The cable to a stacker's fork sensors runs in a carrier chain that ends on a small sprung slide, and this part guides that slide on the lifting carriage. It stands on a 20 mm thick steel bar; take the bar's top and rear face as datum. Two 8 mm shoulder screws hang from the slide, 32 mm apart and 30.9 mm in front of the rear face, and move up and down through this part. Springs of 11.5 mm diameter sit on them and push up against its underside, with 11 to 48 N for the pair. The slide must come to rest on it 115 mm above the bar. One is needed per truck, 120 a year.

An angle does it all: an upright leg on the bar's rear edge and a shelf that reaches forward over the screws. The shelf's top is the slide's lower stop, so it lies at 115 mm. It runs 12 mm past the screws' centres, which gives the springs a full seat.

The force is tiny: 48 N at 26 mm from the leg is about 6 MPa in a strip 52 mm wide and 5 mm thick. The thickness is there for a sound weld to the 20 mm bar and to guide the shoulders.

The two holes are 8.3 mm, so that the 8 mm shoulders slide freely after painting. S235 sheet, laser-cut with a single bend, needs no tool of its own.

The part in CadQuery (millimetres):

```python
"""Carrier lug. Stands on the lower bar. Its shelf guides the slide's two shoulder screws, and their springs bear on it from below.
The bar's top is at z = 200 and its rear face at y = 730; forward is -y, and x = 0 lies midway between the screws."""

import cadquery as cq

BULKHEAD_Y, BULKHEAD_T = 553, 12
BODY_Y = BULKHEAD_Y + BULKHEAD_T
MAST_Y = 645
CABLE_PULLEY_D = 92
CARRIER_SIZE = (24, 16)
CABLE_R = (CABLE_PULLEY_D + CARRIER_SIZE[1]) / 2 + 0.1
CARRIER_LUG_T = 5
CARRIER_TRAVEL = (-10, 40)
SLIDE_W = 52
SLIDE_Z = 325
SLIDE_TOE = 12
SLIDE_PIN_D = 8
SLIDE_PINS = 32
SHELF_Z = SLIDE_Z + CARRIER_TRAVEL[0]
CARRIER_REACH = MAST_Y - CABLE_R - BODY_Y
CARRIER_LUG_Y = MAST_Y + CABLE_R + CARRIER_REACH
LOWER_BAR_ZS = (25, 200)

SLIDE_TOE_Y = MAST_Y + CABLE_R - SLIDE_TOE

heel = CARRIER_LUG_Y + CARRIER_LUG_T
shelf_bottom = SHELF_Z - CARRIER_LUG_T

result = (
    cq.Workplane("YZ")
    .polyline([
        (heel, LOWER_BAR_ZS[1]),
        (heel, SHELF_Z),
        (SLIDE_TOE_Y, SHELF_Z),
        (SLIDE_TOE_Y, shelf_bottom),
        (CARRIER_LUG_Y, shelf_bottom),
        (CARRIER_LUG_Y, LOWER_BAR_ZS[1]),
    ])
    .close()
    .extrude(SLIDE_W / 2, both=True)
    .edges(cq.selectors.NearestToPointSelector((0, CARRIER_LUG_Y, shelf_bottom)))
    .fillet(CARRIER_LUG_T)
    .edges(cq.selectors.NearestToPointSelector((0, heel, SHELF_Z)))
    .fillet(2 * CARRIER_LUG_T)
    .copyWorkplane(cq.Workplane("XY", origin=(0, MAST_Y + CABLE_R, SHELF_Z)))
    .rarray(SLIDE_PINS, 1, 2, 1)
    .hole(SLIDE_PIN_D + 0.3)
)
```
